This part is the fixed core of a flat geared motor, and everything in it must share one axis. Heights are from the motor's front face. It carries a stator (58 mm bore, 15 mm long, from 9.3 mm) and inside that a ring gear (54 mm outside, 8 to 16.6 mm), whose straight knurl, 54.09 mm across, is pressed into its seat. It also holds the outer ring of a 50 × 61 × 5 mm crossed roller bearing (1.2 to 6.2 mm) and a 12 × 21 × 5 mm rotor bearing (19.6 to 24.6 mm). The planet carrier turns inside, 53 mm across from 6.2 to 7.4 mm and 45 mm from there up to 19.1 mm; the rotor's web passes at 26.5 mm. It fits the front housing's 64 mm bore and 2.5 mm ledge, with six M3 screws on a 70.6 mm circle. Motor leads leave at one side, outside 69 mm diameter. The ring gear reacts 8.3 Nm and the stator 2 Nm. Grease must stay with the gears. Five a year.

Concentricity decides the process. I turn the part from 7075 and bore both bearing seats and the ring gear's seat in one chucking.

The stator slides over a 57.88 mm spigot, which leaves 0.12 mm on diameter for adhesive. Between spigot and ring gear the wall is only 1.9 mm, hence the strong alloy. The roller bearing's seat leaves the flange 0.1 mm clear of the housing's ledge, so the six screws clamp the bearing first. Beside it, a 57 mm relief 0.6 mm deep keeps the adapter off the turning inner ring.

A closed web behind the gears holds the rotor bearing and keeps the grease in. I lighten it with a ring-shaped recess 4 mm deep. It's blind, and leaves 2 mm of floor. A 10 mm slot in the flange lets the leads out.

The model, in OpenSCAD:

```openscad
// Stator adapter.

$fn = 192;
eps = 0.01;

BEARING_PRESS = 0.01;
STATOR_GLUE = 0.12;
FRONT_WALL = 2.5;
LEDGE = 7.3;
LIP = 1.2;
LIP_BORE = 57;
RING_RELIEF = 0.6;  // housing and adapter bear on the output bearing's outer ring only, and stand clear of its inner one
ADAPTER_CIRCLE = 70.6;
ADAPTER_FLANGE = 77;
ADAPTER_NOSE = 64;
ADAPTER_END = 25.6;
WEB_RECESS = [27, 52];
WEB_RECESS_DEPTH = 4;  // blind, so that the grease stays with the gears
LEAD_ANGLE = 150;
LEAD_SLOT = 10;  // its width
LEAD_SLOT_FROM = 34.5;  // the radius at which it begins
LEAD_SLOT_DEPTH = 7.5;  // the height up to which it is cut
OUTPUT_BEARING = [50, 61, 5];  // crossed roller ring RAU5005, on an h5 journal in an H6 bore
NIP = 0.1;  // both its seats are this much shorter than the ring, so that the screws bear on the ring first
ROTOR_BEARING = [12, 21, 5];  // 6801-2RS
OUTPUT_TOP = LIP + OUTPUT_BEARING[2];
ROTOR_BEARING_AT = 19.6;
ROTOR_BEARING_SEAT = ROTOR_BEARING[1] - BEARING_PRESS;
ROTOR_BEARING_TOP = ROTOR_BEARING_AT + ROTOR_BEARING[2];
STATOR_BORE = 58;
STATOR_AT = 9.3;
RING_D = 54;
CAGE_AT = 16.6;

function point(corner) = [corner[0] / 2, corner[1]];

// [diameter, z, chamfer] corners of a turned section, the chamfer optional, as plain [radius, z] points.
function chamfered(corners) = let (n = len(corners)) [
    for (k = [0 : n - 1])
        let (corner = corners[k], p = point(corner))
        each len(corner) < 3 ? [p] : [
            for (other = [point(corners[(k + n - 1) % n]), point(corners[(k + 1) % n])])
                p + (other - p) * corner[2] / norm(other - p)
        ]
];

module turned(corners) {
    rotate_extrude() polygon(chamfered(corners));
}

module annulus(bore, outside) {
    difference() {
        circle(d = outside);
        circle(d = bore);
    }
}

// The way out for the three phase leads and the thermistor's pair.
module lead_slot() {
    rotate(LEAD_ANGLE)
        translate([LEAD_SLOT_FROM, -LEAD_SLOT / 2])
            offset(r = 3.5) offset(delta = -3.5)
                square([24, LEAD_SLOT]);
}

ADAPTER_FACE = FRONT_WALL + NIP;
ADAPTER = [
    // outer wall, top to bottom
    [STATOR_BORE - STATOR_GLUE, ADAPTER_END, 0.5],
    [STATOR_BORE - STATOR_GLUE, STATOR_AT],
    [63, STATOR_AT],
    [63, LEDGE],
    [ADAPTER_FLANGE, LEDGE, 0.3],
    [ADAPTER_FLANGE, ADAPTER_FACE, 0.3],
    [ADAPTER_NOSE - 0.04, ADAPTER_FACE],
    [ADAPTER_NOSE - 0.04, LIP + 0.2, 0.3],
    // inner wall, bottom to top
    [OUTPUT_BEARING[1], LIP + 0.2, 0.3],
    [OUTPUT_BEARING[1], OUTPUT_TOP],
    [LIP_BORE, OUTPUT_TOP],
    [LIP_BORE, OUTPUT_TOP + RING_RELIEF],
    [RING_D, OUTPUT_TOP + RING_RELIEF, 0.3],
    [RING_D, CAGE_AT],
    [50, CAGE_AT],
    [50, ROTOR_BEARING_AT],
    [ROTOR_BEARING_SEAT, ROTOR_BEARING_AT, 0.3],
    [ROTOR_BEARING_SEAT, ROTOR_BEARING_TOP],
    [18, ROTOR_BEARING_TOP],
    [18, ADAPTER_END]
];

difference() {
    turned(ADAPTER);

    // adapter screws
    for (k = [0 : 5])
        rotate(60 * k)
            translate([ADAPTER_CIRCLE / 2, 0, 0])
                cylinder(r = 1.5, h = LEDGE + eps);

    translate([0, 0, ADAPTER_END - WEB_RECESS_DEPTH])
        linear_extrude(WEB_RECESS_DEPTH + eps)
            annulus(WEB_RECESS[0], WEB_RECESS[1]);

    linear_extrude(LEAD_SLOT_DEPTH) lead_slot();
}
```
